One roller in each outer zone of a carton table contains its own motor, and is too short to reach the rear rail. Take x = 0 at that rail's rear face and z = 0 at the roller's axis. The rail is a tube 20 mm wide, from z = −26 to +14 mm. The roller's axle ends at x = 78 mm; from there a threaded 12 mm stub with two flats 10 mm apart points 16 mm back toward the rail. A 4 mm cable leaves through the stub and must turn down and away without chafing. The joint carries about 80 N and 3 N m of torque. Neighbouring rollers leave 46 mm free to each side of the axis. The table is wiped down wet. Eighty are needed a year.

The bracket has to bridge from rail to stub and leave space behind the stub for a nut and the cable's bend. An angle does that: a flange under the rail, and an upright against the axle's end. It is laser-cut from 3 mm 304, folded once and welded to the rail.

Between rail and upright 55 mm stay open. The cable turns down there and leaves through a 12 mm hole at x = 45 mm, which takes a rubber grommet.

A slot in the upright, 10.2 mm wide and open at the top, holds the stub by its flats against the motor's torque. The roller drops in from above with its cable on.

The bracket is 50 mm wide, 21 mm clear of the rollers on each side. At the rail's edge 80 N on a lever of 57 mm gives 4.5 N m, or 60 MPa in a 50 x 3 mm section. It sags about 0.2 mm.

CAD program (CadQuery, mm):

```python
"""Motor bracket. Welded under the rear rail; it holds a motor roller's stub, and leaves room for the lead behind it."""

import cadquery as cq

LEAD_HOLE = 12
AXLE_D = 12
TABLE_W = 490
TABLE_RAIL = (20, 40)
TABLE_RAIL_Z = -6
TABLE_X = (TABLE_RAIL[0], TABLE_W - TABLE_RAIL[0])
LIFT_X = (78, 433)
MOTOR_X = (LIFT_X[0], TABLE_X[1])
STUB_FLATS = 10
BRACKET_W = 50
BRACKET_T = 3
BRACKET_LEAD_X = 45
RAIL_LOW, RAIL_TOP = TABLE_RAIL_Z - TABLE_RAIL[1] / 2, TABLE_RAIL_Z + TABLE_RAIL[1] / 2


def folded(t, x, low, top):
    """The section of a bent sheet; the inside radius is one thickness."""
    return (
        cq.Workplane("XZ")
        .moveTo(0, low - t)
        .lineTo(x - 2 * t, low - t)
        .tangentArcPoint((2 * t, 2 * t))
        .lineTo(x, top)
        .lineTo(x - t, top)
        .lineTo(x - t, low + t)
        .tangentArcPoint((-t, -t))
        .lineTo(0, low)
        .close()
    )


def motor_seat(x, top):
    """An open slot that holds a motor roller's stub by its flats."""
    return (
        cq.Workplane("XY", origin=(x, 0, -AXLE_D / 2))
        .rect(BRACKET_T, STUB_FLATS + 0.2)
        .extrude(top + AXLE_D / 2)
    )


lead_hole = (
    cq.Workplane("XY", origin=(BRACKET_LEAD_X, 0, RAIL_LOW))
    .circle(LEAD_HOLE / 2)
    .extrude(-BRACKET_T)
)

result = (
    folded(BRACKET_T, MOTOR_X[0], RAIL_LOW, RAIL_TOP)
    .extrude(BRACKET_W / 2, both=True)
    .cut(motor_seat(MOTOR_X[0] - BRACKET_T / 2, RAIL_TOP))
    .cut(lead_hole)
)
```
